Design the left-handed propeller of a flooded thruster: seen from astern it turns anticlockwise to drive ahead, at 3,500 rpm, and should give about 53 N for no more than 0.48 N m. It fits over a steel rotor 36 mm across, whose closed after end has four M3 holes on an 18 mm circle, two of which must stay open to flush the motor; the motor's mount lies 30 mm ahead of that end face, a fixed hollow cone, whose open front is 35 mm across inside, starts 4 mm behind it, and the duct's bore is 78 mm at its narrowest. Each vehicle has three, so 1,800 are needed a year; they run both ways in sea water, with sand and weed in it.

Three blades of 76 mm diameter leave at least 1 mm to the duct. The pitch is 95 mm; I estimate 53 N for 0.43 N m, to be tested in a tank. The blade sections are the same toward both edges, since the propeller also runs astern.

Each blade carries about 18 N, some 10 mm outside the hub. Its root is 24 mm long and 3.8 thick, with a lens section: 180/(0.076 x 24 x 3.8²) = 7 MPa. UV-stabilised polycarbonate bears that and takes knocks. The edges are 0.8 mm thick along the axis, which is 0.64 mm square to the blade at the hub and 0.74 mm at the tip, so that they fill in the mould and don't chip.

The hub is a cup with a wall of about 1.6 mm and a 2.5 mm end. It slips over the rotor with 0.15 mm of play at the closed end and widens by 1° for release. Four 3.4 mm holes match the rotor's: two for screws, two for water.

Under each blade a slight pad reverses the hub's taper, so that the mould's other half can draw there.

CAD program (build123d, mm):

```python
"""Propeller left. z runs astern from the motor's mount; the rotor's end face lies at z = 30."""

import math
from functools import cache
from types import SimpleNamespace as Sizes
from build123d import *

CLEAR = {2: 2.4, 2.5: 2.9, 3: 3.4, 4: 4.5, 5: 5.5}  # clearance holes
DRAFT = 1
SHUT_DRAFT = 3
MOULD_PLAY = 0.15
DUCT_L = 45
STEM_END = 22
BUSH = Sizes(bore=5, od=7, length=5, flange=11, t=1)
ROTOR = Sizes(od=36, bore=33.4, z=(2, 27), magnet_bore=30, magnets=12)
END_PLAY = 0.15
BELL_Z = (STEM_END + BUSH.t + END_PLAY, 24.5, ROTOR.z[1], 30)  # boss, spigot, shoulder, back
PROP_R, PROP_Z, PROP_PITCH, PROP_WALL, PROP_SCREW_R = 38, 23, 95, 2.5, 9
PROP_HUB = Sizes(r=20.3, z=1, pad=0.1)  # a slight pad under each blade takes the draft the other way
BLADE, BLADE_EDGE = [(16, 23, 4.2), (21, 24, 3.8), (26, 27, 3.1), (33, 28, 2.2), (41, 17, 1.4)], 0.8  # radius, chord, thickness
UP = (Align.CENTER, Align.CENTER, Align.MIN)


def polar(radius, angle):
    return radius * math.cos(math.radians(angle)), radius * math.sin(math.radians(angle))


def outline(corners):
    """A face through corners (x, y, radius)."""
    spans = []
    for before, (x, y, *radius), after in zip(corners[-1:] + corners[:-1], corners, corners[1:] + corners[:1]):
        corner, r = Vector(x, y), sum(radius)
        a, b = ((Vector(*p[:2]) - corner).normalized() for p in (before, after))
        half = math.radians(a.get_angle(b)) / 2
        spans.append((corner + a * (r / math.tan(half)), corner + (a + b).normalized() * (r / math.sin(half) - r), corner + b * (r / math.tan(half))) if r else (corner,))
    edges = []
    for span, following in zip(spans, spans[1:] + spans[:1]):
        edges += [Edge.make_three_point_arc(*span)] if len(span) > 1 else []
        edges.append(Edge.make_line(span[-1], following[0]))
    face = Face(Wire(edges))
    return face if face.normal_at().Z > 0 else -face


def lean(height, angle=DRAFT):
    return height * math.tan(math.radians(angle))


def blade_chord(radius, chord, hand):
    """From the middle of a blade's section to one edge: across, and along the axis."""
    y, z = polar(chord / 2, math.degrees(math.atan(PROP_PITCH / (2 * math.pi * radius))))
    return Vector(y, hand * z)


@cache
def propeller_blade(hand):
    middle, edge = Vector(0, PROP_Z), Vector(0, BLADE_EDGE / 2)
    with BuildPart() as blade:
        for radius, chord, thickness in BLADE:
            half = blade_chord(radius, chord, hand)
            bulge = Vector(-half.Y, half.X).normalized() * (thickness / 2)
            with BuildSketch(Plane.YZ.offset(radius)):
                with BuildLine():
                    for side in (1, -1):
                        ThreePointArc(middle + (edge - half) * side, middle + bulge * side, middle + (edge + half) * side)
                        Line(middle + (edge + half) * side, middle + (half - edge) * side)
                make_face()
        loft()
        Cylinder(PROP_R, DUCT_L, align=UP, mode=Mode.INTERSECT)
    return blade.part


@cache
def blade_lee(hand):
    """All that lies under a blade, toward the nose, and a little wider."""
    with BuildPart() as lee:
        for radius, chord, _ in BLADE:
            half = blade_chord(radius, chord + 2, hand)
            edges = [(-half.X, PROP_Z - half.Y), (half.X, PROP_Z + half.Y)]
            with BuildSketch(Plane.YZ.offset(radius)):
                add(outline([*edges, *[(y + math.copysign(lean(z, SHUT_DRAFT), y), 0) for y, z in edges[::-1]]]))
        loft()
    return lee.part


PROP_HUB_L = BELL_Z[3] + PROP_WALL - PROP_HUB.z
BLADES = [Rot(0, 0, 60 + 120 * k) for k in range(3)]


def propeller_hub(taper, more=0):
    r = PROP_HUB.r + more
    with BuildPart() as hub:
        with Locations((0, 0, PROP_HUB.z)):
            Cone(r, r - lean(PROP_HUB_L, taper), PROP_HUB_L, align=UP)
    return hub.part


def propeller_bore():
    """It slips over the rotor; two holes take the screws, and two flush the motor."""
    seat = ROTOR.od / 2 + MOULD_PLAY
    with BuildPart() as bore:
        Cone(seat + lean(BELL_Z[3]), seat, BELL_Z[3], align=UP)
        with PolarLocations(PROP_SCREW_R, 4):
            Cylinder(CLEAR[3] / 2, BELL_Z[3] + PROP_WALL, align=UP)
    return bore.part


hand = -1

with BuildPart() as screw:
    with Locations(*BLADES):
        add(blade_lee(hand))
    add(propeller_hub(-DRAFT, PROP_HUB.pad), mode=Mode.INTERSECT)
    add(propeller_hub(DRAFT))
    with Locations(*BLADES):
        add(propeller_blade(hand))
    add(propeller_bore(), mode=Mode.SUBTRACT)

result = screw.part
```
